We need the floor of a small quadcopter's nose, which is also the lower jaw of the clamp that holds its four arms. Datum: the craft's centre, x to the left, y to the tail.

- The arms lie on top, 38 degrees off the x axis. M2 screws come up from below at (±10, ±10) and (±18, ±16.5).
- Some builds use a 25.5 mm square of M2 screws instead, whose 3.5 mm heads must bear on the arms themselves.
- Two camera side plates stand on M2 screws at (±12.5, -45) and (±12.5, -37), two standoffs at (±12.5, -22).
- An antenna stem, 3 mm wide, lies underneath on the centre line and is tied on at y -31.

The ground is 8 mm below the arms, and parts under the plate take 3.8 mm of that. A hard landing puts 50 N on one arm, 87 mm from the centre. 500 a year.

The part is flat and its openings go right through, so it is routed from T700 carbon laminate without tooling of its own. At 2.4 mm thick it leaves 8 - 2.4 - 3.8 = 1.8 mm above the ground.

The middle is an X. Its four stubs run out under the arms to 29 mm from the centre, about 5 mm past the outer screws, so the screw heads have laminate all round them when a landing pulls on them. Ahead of that the plate narrows to 26 mm and then widens to a forked nose, 31 mm across, which carries the side plates.

Screw holes are 2.2 mm. Four 4 mm holes on the 25.5 mm square let the 3.5 mm heads through to the arms. Windows save mass, and the front pair leaves a 3 mm web on the centre line for the cable tie. Two slots of 7 x 1.5 mm lie at x ±13.5. The lower rim has a 0.3 mm chamfer.

CAD program (CadQuery, mm):

```python
"""Bottom plate."""

import math
import cadquery as cq

PLATE_T = 2.4
M2_CLEAR = 2.2
STACK, STACK_WIDE = 20, 25.5  # the two standard M2 board squares
ACCESS_D = 4  # passes the head of a screw on the wide square
ARM_SCREW = (18, 16.5)
POST_X, POST_Y = 12.5, 22
CAGE_FRONT_Y = -45
CAGE_REAR_Y = -37
EDGE = 0.3  # chamfer
STUB = [(15.5, 6.5, 3), (24, 16.5, 0.8), (20, 22, 0.8)]  # under an arm's root
BOTTOM_HALF = [(0, -37.5, 1.2), (7, -44.5, 2), (10, -50, 1.5), (15.5, -50, 3), (15.5, -35, 2), (13, -31, 2), (13, -26, 2), (17, -21.5, 1.2),
               *[(x, -y, r) for x, y, r in STUB[::-1]], *STUB, (16, 20.5, 2), (0, 14.5, 3)]
BOTTOM_WINDOWS = [[(2, -26, 1.1), (6.5, -26, 1.1), (6.5, -19.5, 1.1), (2, -16, 1.1)],
                  [(1.5, -32, 1.1), (5.5, -38.5, 1.1), (8, -31, 1.1), (7.5, -27.5, 1.1), (1.5, -29.5, 1.1)]]
STRAP_SLOT = (13.5, 7, 1.5)  # x, length, width


def outline(points):
    """A closed wire through corners (x, y, radius): straight sides, joined by arcs."""
    path = cq.Workplane("XY")
    for i, (x, y, radius) in enumerate(points):
        before, after = points[i - 1], points[(i + 1) % len(points)]
        at = cq.Vector(x, y)
        back, on = (cq.Vector(*before[:2]) - at).normalized(), (cq.Vector(*after[:2]) - at).normalized()
        half_angle = back.getAngle(on) / 2
        reach = radius / math.tan(half_angle)
        if reach < 1e-6:
            continue
        start, end = at + back * reach, at + on * reach
        middle = at + (back + on).normalized() * (radius / math.sin(half_angle) - radius)
        path = path.lineTo(start.x, start.y) if i else path.moveTo(start.x, start.y)
        path = path.threePointArc((middle.x, middle.y), (end.x, end.y))
    return path.close()


def flipped(points):
    return [(-x, y, r) for x, y, r in reversed(points)]


def whole(half):
    """Both sides of an outline that is symmetric about the centre line."""
    return half + flipped([p for p in half if p[0]])


def pair(x, y):
    return [(x, y), (-x, y)]


def four(x, y, centre=0):
    return pair(x, centre - y) + pair(x, centre + y)


def both_sides(windows):
    return [w for window in windows for w in (window, flipped(window))]


STACK_SCREWS, ARM_SCREWS = four(STACK / 2, STACK / 2), four(*ARM_SCREW)
FRONT_POSTS = pair(POST_X, -POST_Y)
WIDE_HOLES = four(STACK_WIDE / 2, STACK_WIDE / 2)
BOTTOM_HOLES = {M2_CLEAR: STACK_SCREWS + ARM_SCREWS + FRONT_POSTS + pair(POST_X, CAGE_FRONT_Y) + pair(POST_X, CAGE_REAR_Y), ACCESS_D: WIDE_HOLES}

plate = outline(whole(BOTTOM_HALF)).extrude(PLATE_T).faces("<Z").edges().chamfer(EDGE)

for window in both_sides(BOTTOM_WINDOWS):
    plate = plate.cut(outline(window).extrude(PLATE_T))

for diameter, places in BOTTOM_HOLES.items():
    plate = plate.cut(cq.Workplane("XY").pushPoints(places).circle(diameter / 2).extrude(PLATE_T))

x, length, width = STRAP_SLOT
plate = plate.cut(cq.Workplane("XY").pushPoints(pair(x, 0)).slot2D(length, width, 90).extrude(PLATE_T))

result = plate
```
